- Function: drives a small table clamp's pad up against the table, 300 N at about 0.4 N m.
- Heights start at the lower end of its moulded plastic knob, with the clamp nearly shut.
- Knob: covers the screw up to 16.5; it is a paddle only 10 mm thick, and must neither slip nor pull off at 0.4 N m.
- Nut: fixed, M6 x 1, top face at 35.9. The screw enters it from below.
- Swivel ball: has a 4.3 mm hole, 5.3 deep, its mouth at 66.2. It is pressed on from above once the screw is through, and must seat on the hole's bottom.
- Travel: 3.5 mm up from here, and 27 mm down, where the screw itself must stop against the nut, with 0.4 N m on the knob.
- Quantity and place: 200,000 a year, indoors.

Low-carbon steel wire, cold headed with rolled thread and zinc plate, suits a plain shape at 200,000 a year.

The head, 10 mm across and 4 mm high, locks into the knob. Two flats 6.2 mm apart share the torque with a knurl on the shank, and leave plastic over them in a 10 mm paddle. The thread starts at 18.5, which leaves 2 mm of plain shank for the knob's mould to shut on.

The top end is a 4.5 mm pin, slim enough to pass the nut and 0.2 mm tight in the ball. At 5.5 mm long it bottoms in the hole, and the shoulder stays 0.2 mm clear of the ball's rim.

The stop can't exist before assembly, because it would not pass the nut. So two jaws pinch a lug out of the thread at height 63, after fitting. It reaches 3.9 mm from the axis and lands on the nut after 27.1 mm. Its 2 x 1.7 mm root takes about 330 N, or 97 MPa in shear.

The part in CadQuery (millimetres):

```python
"""Screw."""

import cadquery as cq

SCREW_D, SCREW_END = 6, 66
HEAD_D, HEAD_AF, HEAD_Z, HEAD_H, BREAK = 10, 6.2, 4.5, 4, 0.3  # a flatted head and a knurled shank lie in the knob
PIN_D, PIN_L = 4.5, 5.5  # over its knurl, slim enough to pass the nut
LUG_Z, LUG_H, LUG_W, LUG_R, DENT_R, LUG_ANGLE = 63, 1.7, 2, 3.9, 1.4, 130  # the opening stop, which lands on the nut


def screw_outline():
    """Half the screw's section, from head to pin."""
    r, head, head_top, tip = SCREW_D / 2, HEAD_D / 2, HEAD_Z + HEAD_H, SCREW_END + PIN_L
    pin = PIN_D / 2
    return [(0, HEAD_Z), (head - BREAK, HEAD_Z), (head, HEAD_Z + BREAK), (head, head_top - BREAK), (head - BREAK, head_top),
            (r + BREAK, head_top), (r, head_top + BREAK), (r, SCREW_END), (pin, SCREW_END), (pin, tip - BREAK), (pin - BREAK, tip), (0, tip)]


def screw_blank():
    """The screw before it is staked."""
    screw = cq.Workplane("XZ").polyline(screw_outline()).close().revolve(360, (0, 0, 0), (0, 1, 0))
    # two flats on the head share the knob's torque with the knurl
    flats = cq.Workplane("XY").box(2 * HEAD_D, HEAD_AF, 2 * SCREW_END, centered=(True, True, False))
    return screw.intersect(flats)


# two jaws pinch a lug out of the thread's last turns
jaws = cq.Workplane("XY", origin=(0, 0, LUG_Z)).transformed(rotate=(0, 0, LUG_ANGLE)).center(DENT_R, 0)
dent = jaws.box(LUG_R - DENT_R, SCREW_D, LUG_H, centered=(False, True, False), combine=False)
lug = jaws.box(LUG_R - DENT_R, LUG_W, LUG_H, centered=(False, True, False), combine=False)

result = screw_blank().cut(dent).union(lug)
```
